Upper half of a small quadcopter's body and arms. Datum in mm: x left, y rearward, z from the ground, origin midway between the motors.

1. Lower half meets it at z = 25.5, with a lip 0.8 high, 0.66 inside the skin. Ten screws rise 4.6 above the joint: at (±18.2, −48.6), and 15.5 and 47 inward from each motor.
2. Motors at (±61.5, ±61.5), 17.5 across, spin through it. Arms lie 36° off x.
3. Each arm holds a circuit board, top z = 25.5, centred 31.25 from the motor. Hold it down 8.4 either side of centre and let rotor air in.
4. A cover fills the back: half width 16.6 at y = −41, 6.5 at 27, 20.8 at 45. Its 3.6 bosses stand at y = −38, −13, 40, feet at z = 35.6, 37, 35.8.
5. Retain a button at (0, −1.8): flange 9.8 across, underside z = 40.05, stem 2.5.
6. Clear an 18 square antenna at (0, 20.25), top z = 40.8.
7. The nose is open for a camera. Its face crosses the joint at y = −63.8 and leans 10° forward toward the top. Locate two upright ears of the camera's bracket, 1.2 thick, at y = −55.2: they reach out to x = ±18.2 and up to z = 30.3.
8. 60,000 yearly.

This is a thin, wide shell with many small seats, so I mould it in ABS with 1.2 mm walls and draft on every rib. The ten screws get 3.6 mm bosses with 1.35 mm pilots 5.4 deep, which leaves room past the screw tips.

The motor openings are 18.3 mm, 0.4 clear of the bell all round. In each arm two pegs press on the circuit board. A recess above it has four slots, 5 mm long, at the foot of its walls. The mould's core rises through these slots, so they need no slides.

Four bridges 1.3 mm thick cross under the cover. Three have sockets for its bosses and clearance holes for screws from below. The fourth has a 3.4 mm eye for the button's stem, and its seat at z = 39.5 catches the flange after 0.55 mm. A narrow ledge carries the cover's edge but stops between y = 9 and 31, where the antenna needs the room.

CAD program (CadQuery, mm):

```python
"""Upper shell."""

import math
import cadquery as cq

MOTOR_XY = 61.5                 # half the motor square
ARM_ANGLE = 36                  # arms to the x axis
PARTING = 25.5                  # where the shells meet
WALL = 1.2
SEAM_GAP = 0.15
REBATE = (0.54, 1.0)
NOSE_Y, NOSE_TILT, NOSE_R, NOSE_BLEND = -63.8, 10, 70, 0.45   # face at the parting, its lean, its bow and the round of its rim
BACK = [(-69, 19.6, (19.4, 30.5), (16.6, 34.6), (13.6, 36.0), 36.3, 0),
        (-58, 20.9, (20.7, 31.0), (17.0, 35.4), (12.6, 37.8), 38.2, 0),
        (-43, 22.3, (22.1, 32.0), (18.0, 36.4), (11.0, 39.8), 40.4, 0),
        (-27, 22.5, (22.3, 33.0), (16.0, 38.6), (9.4, 41.6), 42.3, 0),
        (-12, 22.5, (22.3, 33.0), (15.0, 40.4), (7.6, 43.0), 43.7, 0),
        (3, 22.5, (22.3, 33.0), (15.0, 41.4), (6.5, 43.7), 44.5, 0.2),
        (19, 22.5, (22.3, 33.0), (15.0, 41.6), (6.5, 43.2), 44.3, 0.45),
        (33, 22.5, (22.3, 33.0), (15.5, 39.8), (6.5, 42.0), 43.2, 0.45),
        (46, 22.4, (22.2, 33.0), (16.5, 38.6), (6.5, 40.7), 41.7, 0.35),
        (58, 21.2, (21.0, 33.0), (15.5, 37.6), (6.5, 39.1), 39.9, 0.2),
        (71, 18.5, (18.3, 31.5), (14.0, 35.2), (6.5, 36.7), 37.3, 0)]
ARM = [(5.5, 8.8, 31.6), (9.5, 7.3, 32.0), (14, 6.8, 32.1), (22, 7.6, 33.0), (31, 8.7, 34.4)]
WAIST = [((35.4, -29.7), (23.4, -46.5), 0.56, 36.2),
         ((31.4, -24.3), (15.5, -43.2), 0.68, 38.6),
         ((28.6, -18.6), (7.5, -37.5), 0.76, 40.6),
         ((26.7, -10.5), (2.2, -21.0), 0.80, 42.2),
         ((26.0, 0), (1.2, 0), 0.78, 43.6),
         ((26.7, 10.5), (1.5, 22.0), 0.80, 44.0),
         ((28.6, 18.6), (6.3, 39.4), 0.79, 42.3),
         ((31.4, 24.3), (14.9, 44.4), 0.71, 39.4),
         ((35.4, 29.7), (23.2, 46.8), 0.58, 36.5)]
COVER_NOSE = [(0, -62.5), (11.8, -61.4), (13.9, -58.6), (16.6, -41.2)]
COVER_SIDE = [(14.2, -38.0), (12.3, -33), (11.4, -26), (9.9, -11.8), (8.4, 3.6), (6.9, 18.9), (6.5, 26.6), (7.8, 32.5), (11.2, 37.7), (16.3, 41.9), (20.8, 44.8),
              (25, 50)]
VENT = (19, 43.5, 1.0, 4.6)     # recess in each arm: from, to, half widths
VENT_FLOOR, VENT_CORNER = (30.4, 32.2), 2.8
VENT_SLOTS, VENT_SLOT = (27.5, 35.5), (5, 1.1)
POD_R, POD_TOP, POD_TOP_R, POD_BORE = 11.9, 32.4, 9.9, 9.15
POD_BLEND, VENT_BLEND = 2.5, 0.8
BUTTON_Y = -1.8
BUTTON_D = 7.8
PILOT, BOSS, CLEAR, COUNTERBORE, TUBE = 1.35, 3.6, 2.0, 3.6, 5.6     # for thread-forming screws of 1.7
PILOT_DEPTH = 5.4
ARM_SCREWS, NOSE_SCREW = (15.5, 47), (18.2, -48.6)
BRIDGES, BRIDGE_H, BRIDGE_T = [(-38, 35.6), (-13, 37), (40, 35.8)], 2.4, 1.3        # under the cover: y, seat of its boss; depth under that
LEDGE, LEDGE_RUNS, LEDGE_GAP = 1.2, [(-58, 9), (31, 41)], 0.05                      # under the cover's edge, but for the GPS patch
BUTTON_BRIDGE, BUTTON_EYE = (36, 39.5), 3.4       # keeps the button in, and stops a hard press: underside, top
GATE_PAD = (23.8, 5)                              # in the waist of the upper shell: from x, length
GROOVE_X, GROOVE_Y, GROOVE_W, EAR_H = 16.8, -55.2, 1.4, 8
ESC_AT = 31.25
ESC_LAND = 8.4
ESC_PEG = 1.4
ESC_RIBS = (ESC_AT - ESC_LAND, ESC_AT + ESC_LAND)
LENS_Z = 24.8
CORNERS = {"front left": (1, -1), "front right": (-1, -1), "rear right": (-1, 1), "rear left": (1, 1)}


def tan(degrees):
    return math.tan(math.radians(degrees))


def arm_place(side, end):
    """Frame of one arm: origin on the floor under the motor, x outward along the arm."""
    angle = math.degrees(math.atan2(end * tan(ARM_ANGLE), side))
    return cq.Location((side * MOTOR_XY, end * MOTOR_XY, 0), (0, 0, angle))


ARMS = [arm_place(side, end) for side, end in CORNERS.values()]
LEFT_ARMS = ARMS[0], ARMS[3]
NOSE = cq.Location((0, NOSE_Y + (PARTING - LENS_Z) * tan(NOSE_TILT), LENS_Z), (90 + NOSE_TILT, 0, 0))


def on_arm(side, end, u, v=0):
    """Plan position of a point given in an arm's frame."""
    return (arm_place(side, end) * cq.Location((u, v, 0))).toTuple()[0][:2]


def block(x0, x1, y0, y1, z0, z1):
    return cq.Solid.makeBox(x1 - x0, y1 - y0, z1 - z0, cq.Vector(x0, y0, z0))


def half_space(up):
    """All that lies above (1) or below (-1) the parting."""
    return block(-150, 150, -150, 150, *sorted((PARTING, PARTING + 60 * up)))


def post(x, y, free, root, d, draft=0.5):
    """A round boss, pin or cored hole along z: d across at its free end, wider toward its root."""
    long = abs(root - free)
    return cq.Solid.makeCone(d / 2, d / 2 + long * tan(draft), long, cq.Vector(x, y, free), cq.Vector(0, 0, root - free))


def rib(x0, x1, y0, y1, free, root, draft=0.6):
    """A rib, pad or cored slot along z with these sizes at its free end, wider toward its root."""
    grow = abs(root - free) * tan(draft)
    (x0, x1), (y0, y1) = sorted((x0, x1)), sorted((y0, y1))
    wedge = cq.Solid.makeWedge(x1 - x0, abs(root - free), y1 - y0, -grow, -grow, x1 - x0 + grow, y1 - y0 + grow)
    if root > free:
        return wedge.moved(cq.Location((x0, y1, free), (90, 0, 0)))
    return wedge.moved(cq.Location((x0, y0, free), (-90, 0, 0)))


def inset(points, by):
    """An open polygon moved to its left."""
    ways = [(cq.Vector(b) - cq.Vector(a)).normalized() for a, b in zip(points, points[1:])]
    lefts = [cq.Vector(-w.y, w.x, 0) for w in (ways[0], *ways, ways[-1])]
    moved = [cq.Vector(p) + (m + n) * (by / (1 + m.dot(n))) for p, m, n in zip(points, lefts, lefts[1:])]
    return [(p.x, p.y) for p in moved]


def both_sides(half):
    """A half outline that ends on the centre line, with its mirror image."""
    return [*half, *((-x, y) for x, y in half[-2::-1])]


def arch(points, cuts, place, wall):
    """A closed section: Bezier spans through a control polygon (across, height from the parting), on a skirt that runs past the parting."""
    skirt = -0.6 - 0.5 * wall
    points = [(points[0][0], skirt), *points[1:-1], (points[-1][0], skirt)]
    spots = [place(s, PARTING + h) for s, h in points]
    spans = [cq.Edge.makeBezier(spots[a:b + 1]) for a, b in zip(cuts, cuts[1:])]
    return cq.Wire.assembleEdges([*spans, cq.Edge.makeLine(spots[-1], spots[0])])


def fuselage(wall=0.0):
    """The back, or what lies so far under its skin."""
    sections = []
    for y, half, flank, shoulder, crease, centre, ridge in BACK:
        side = [(half, PARTING), flank, shoulder, crease, (crease[0] / 2, centre - ridge), (0, centre)]
        points = inset(both_sides([(x, z - PARTING) for x, z in side]), wall)
        sections.append(arch(points, (0, 3, 5, 7, 10), lambda x, z: cq.Vector(x, y, z), wall))
    return cq.Solid.makeLoft(sections)


def wing_rows(wall=0.0):
    """Rows of the left wing, front pod to rear pod: outer point, inner point, crown, top."""
    front, rear = ([(on_arm(1, end, -u, -end * half), on_arm(1, end, -u, end * half), 0.5, top) for u, half, top in ARM]
                   for end in (-1, 1))
    rows = [*front, *WAIST, *rear[::-1]]
    return [(o, i, *r[2:]) for o, i, r in zip(inset([r[0] for r in rows], wall), inset([r[1] for r in rows], -wall), rows)]


def wing(wall=0.0):
    """Both left arms and the waist between them, above the parting."""
    sections = []
    for outer, inner, crown, top in wing_rows(wall):
        a, b = cq.Vector(outer), cq.Vector(inner)
        high = top - PARTING - 1.04 * wall
        full = 0.62 - 0.35 * (crown - 0.5)
        points = [(0, 0), (0.012, full * high), ((1 - full) * crown, high), (crown, high), (crown + 0.62 * (1 - crown), high), (0.988, (crown + 0.12) * high),
                  (1, 0)]
        sections.append(arch(points, (0, 3, 6), lambda s, z: a + (b - a) * s + cq.Vector(0, 0, z), wall))
    return cq.Solid.makeLoft(sections)


def pod(wall=0.0, run_on=1.0):
    """The barrel round a motor, above the parting. run_on lengthens its curve."""
    skirt = cq.Vector(POD_R - wall, PARTING - 0.6 - 0.5 * wall, 0)
    bulge = cq.Vector(POD_R - wall - 0.1, (PARTING + POD_TOP) / 2, 0)
    rim = cq.Vector(POD_TOP_R - 0.9 * wall, POD_TOP - wall, 0)
    bulge, ahead = skirt + (bulge - skirt) * run_on, bulge + (rim - bulge) * run_on
    rim = bulge + (ahead - bulge) * run_on
    return (
        cq.Workplane("XZ")
        .bezier([(p.x, p.y) for p in (skirt, bulge, rim)])
        .lineTo(0, rim.y)
        .lineTo(0, skirt.y)
        .close()
        .revolve(360, (0, 0, 0), (0, 1, 0))
        .val()
    )


def nose_bow():
    """All that lies behind the bowed face of the nose, in the nose's frame."""
    return cq.Solid.makeCylinder(NOSE_R, 80, cq.Vector(0, -40, -NOSE_R), cq.Vector(0, 1, 0))


def ahead_of_nose():
    return block(-26, 26, -22, 22, -8, 20).cut(nose_bow()).moved(NOSE)


def cover_prism(gap=0.0):
    """The plan of the grey cover, through the whole height of the back."""
    edge = inset([(-COVER_NOSE[1][0], COVER_NOSE[1][1]), *COVER_NOSE, *COVER_SIDE], -gap)[1:]
    plan = (
        cq.Workplane("XY", origin=(0, 0, PARTING - 3))
        .moveTo(-edge[1][0], edge[1][1])
        .threePointArc(edge[0], edge[1])
    )
    for side in (1, -1):
        points = [(side * x, y) for x, y in edge]
        plan = (
            plan.moveTo(*points[1])
            .radiusArc(points[2], -3 * side)
            .lineTo(*points[3])
            .spline(points[4:], includeCurrent=True)
            .lineTo(points[-1][0], 75)
            .lineTo(0, 75)
        )
    return plan.wire().extrude(30).val()


def vent_recess(grow=0.0):
    """The triangular recess in the top of an arm, in the arm's frame."""
    near, far, narrow, wide = VENT
    slope = math.degrees(math.atan2(VENT_FLOOR[1] - VENT_FLOOR[0], far - near))
    corners = [(grow, -narrow - grow), (grow, narrow + grow), (near - far - grow, wide + grow), (near - far - grow, -wide - grow)]
    plan = (
        cq.Sketch()
        .polygon([*corners, corners[0]])
        .vertices("<X")
        .fillet(VENT_CORNER + grow)
        .reset()
        .vertices(">X")
        .fillet(0.8 + grow)
        .reset()
    )
    recess = cq.Workplane("XY").placeSketch(plan).extrude(9, taper=-8).val()
    return recess.moved(cq.Location((-near, 0, VENT_FLOOR[0] - grow), (0, slope, 0)))


def on_vent_rim(edge):
    """Whether an edge runs where the walls of a recess meet the skin of its arm."""
    near, far, _, wide = VENT
    c, s = math.cos(math.radians(ARM_ANGLE)), math.sin(math.radians(ARM_ANGLE))
    for p in (edge.startPoint(), edge.endPoint()):
        dx, dy = MOTOR_XY - abs(p.x), MOTOR_XY - abs(p.y)
        u, v = dx * c + dy * s, dx * s - dy * c
        floor = VENT_FLOOR[0] + (u - near) / (far - near) * (VENT_FLOOR[1] - VENT_FLOOR[0])
        if not (near - 1.5 < u < far + 1.5 and abs(v) < wide + 1.5 and p.z > floor + 0.5):
            return False
    return True


def vent_slots():
    """Four slots at the foot of the recess's walls, opened from inside the arm."""
    near, far, narrow, wide = VENT
    spread, slots = math.degrees(math.atan2(wide - narrow, far - near)), []
    for u in VENT_SLOTS:
        share = (u - near) / (far - near)
        top = VENT_FLOOR[0] + share * (VENT_FLOOR[1] - VENT_FLOOR[0]) + VENT_SLOT[1]
        slot = rib(-VENT_SLOT[0] / 2, VENT_SLOT[0] / 2, 0, 2.2, top, PARTING + 2, draft=3)
        slots += [slot.moved(cq.Location((-u, way * (narrow + share * (wide - narrow) - 0.05), 0), (0, 0, 90 - way * (90 + spread)))) for way in (1, -1)]
    return slots


def left_and_right(*shapes):
    return [*shapes, *(s.mirror("YZ") for s in shapes)]


def on_each_arm(*shapes):
    return [s.moved(place) for place in ARMS for s in shapes]


def skin(wall):
    """The room that lies so far under the skin of fuselage, wings and pods."""
    arms = wing(wall).fuse(*(pod(wall).moved(place) for place in LEFT_ARMS))
    return fuselage(wall).fuse(*left_and_right(arms))


def hull():
    """The outside of the shell, with its blends."""
    arms = wing().fuse(*(pod(run_on=1.35).moved(place) for place in LEFT_ARMS)).clean()
    # the seams of the pods lie outward of the motors, the joints with the arms inward
    arms = (
        cq.Workplane(obj=arms)
        .edges()
        .filter(lambda e: e.BoundingBox().zlen > 5 and e.Length() < 20 and e.Center().x < MOTOR_XY)
        .fillet(POD_BLEND)
    )
    over_pod = cq.Solid.makeCylinder(POD_R + POD_BLEND, 5, cq.Vector(0, 0, POD_TOP))
    for place in LEFT_ARMS:
        arms = arms.cut(over_pod.moved(place))
    back = (
        cq.Workplane(obj=fuselage())
        .cut(ahead_of_nose())
        .faces("%CYLINDER")
        .edges()
        .fillet(NOSE_BLEND)
    )
    return back.val().fuse(*left_and_right(arms.val())).clean()


SHELL_SCREWS = [*(on_arm(side, end, -u) for side, end in CORNERS.values() for u in ARM_SCREWS),
                *((side * NOSE_SCREW[0], NOSE_SCREW[1]) for side in (1, -1))]
GROOVE_Z = PARTING + 0.8
OVER = 48                       # root of ribs, beyond the back


def bracket_groove():
    """The pad on the left of the nose, and the groove in it that takes an ear of the camera bracket."""
    pad = rib(GROOVE_X, 23, GROOVE_Y - GROOVE_W / 2 - 1, GROOVE_Y + GROOVE_W / 2 + 1, PARTING, OVER)
    groove = rib(GROOVE_X - 1, GROOVE_X + 1.6, GROOVE_Y - GROOVE_W / 2, GROOVE_Y + GROOVE_W / 2, GROOVE_Z + EAR_H / 2 + 0.1, PARTING - 1)
    return pad, groove


def cover_seats():
    """What carries the cover: a ledge under its edge, and four deep bridges with an eye each."""
    ring = cover_prism(SEAM_GAP + 1).cut(cover_prism(-LEDGE))
    ledges = [ring.intersect(block(-30, 30, y0, y1, PARTING, OVER)).cut(fuselage(2 * WALL)) for y0, y1 in LEDGE_RUNS]
    spans = [*((y, top - BRIDGE_H) for y, top in BRIDGES), (BUTTON_Y, BUTTON_BRIDGE[0])]
    return [*(s for ledge in ledges for s in ledge.Solids()),
            *(s for y, under in spans for s in (rib(-21, 21, y - BRIDGE_T / 2, y + BRIDGE_T / 2, under, OVER), post(0, y, under, OVER, TUBE + 0.6)))]


def bridge_sockets():
    """Where the cover's bosses and the button sink into the bridges."""
    return [*(post(0, y, top, OVER, BOSS + 0.3) for y, top in BRIDGES), post(0, BUTTON_Y, BUTTON_BRIDGE[1], OVER, BUTTON_D + 3)]


def make_upper_shell():
    bosses = [post(x, y, PARTING, OVER, BOSS) for x, y in SHELL_SCREWS]
    pegs = on_each_arm(*(post(-u, 0, PARTING, VENT_FLOOR[1], ESC_PEG) for u in ESC_RIBS))
    tie = rib(NOSE_SCREW[0], 23, NOSE_SCREW[1] - 1, NOSE_SCREW[1] + 1, PARTING + 1.2, OVER)
    gate = rib(GATE_PAD[0], 28, -GATE_PAD[1] / 2, GATE_PAD[1] / 2, PARTING, OVER)
    pad, groove = bracket_groove()
    trough = vent_recess(WALL).fuse(rib(-ARM_SCREWS[1], -VENT[1], -1.5, 1.5, VENT_FLOOR[1] - 1, OVER)).cut(*vent_slots())
    rebate = skin(REBATE[0]).cut(half_space(1).moved(cq.Location((0, 0, REBATE[1]))), block(-24.5, 24.5, -80, GROOVE_Y, 0, 60))
    room = skin(WALL).fuse(rebate).cut(*on_each_arm(trough))
    room = room.cut(*bosses, *pegs, gate, *left_and_right(tie, pad)).cut(*cover_seats())
    opening = cover_prism(SEAM_GAP).cut(fuselage(WALL + LEDGE_GAP))

    shell = hull().cut(half_space(-1)).clean()
    shell = shell.cut(*on_each_arm(vent_recess())).clean()
    shell = cq.Workplane(obj=shell).edges().filter(on_vent_rim).fillet(VENT_BLEND).val()
    shell = shell.cut(opening).clean()
    shell = shell.cut(room).clean()
    # motor openings
    shell = shell.cut(*on_each_arm(post(0, 0, POD_TOP + 1, PARTING + 2, 2 * POD_BORE))).clean()
    # eyes for the cover's screws and the button's stem
    shell = shell.cut(*bridge_sockets(), post(0, BUTTON_Y, BUTTON_BRIDGE[1], BUTTON_BRIDGE[0], BUTTON_EYE)).clean()
    shell = shell.cut(*(cq.Solid.makeCylinder(d / 2, depth, cq.Vector(0, y, top - BRIDGE_H))
                        for y, top in BRIDGES
                        for d, depth in ((CLEAR, BRIDGE_H), (COUNTERBORE, BRIDGE_H - WALL)))).clean()
    pilots = [post(x, y, PARTING + PILOT_DEPTH, PARTING, PILOT) for x, y in SHELL_SCREWS]
    return shell.cut(*pilots, *left_and_right(groove)).clean()


result = cq.Workplane(obj=make_upper_shell())
```
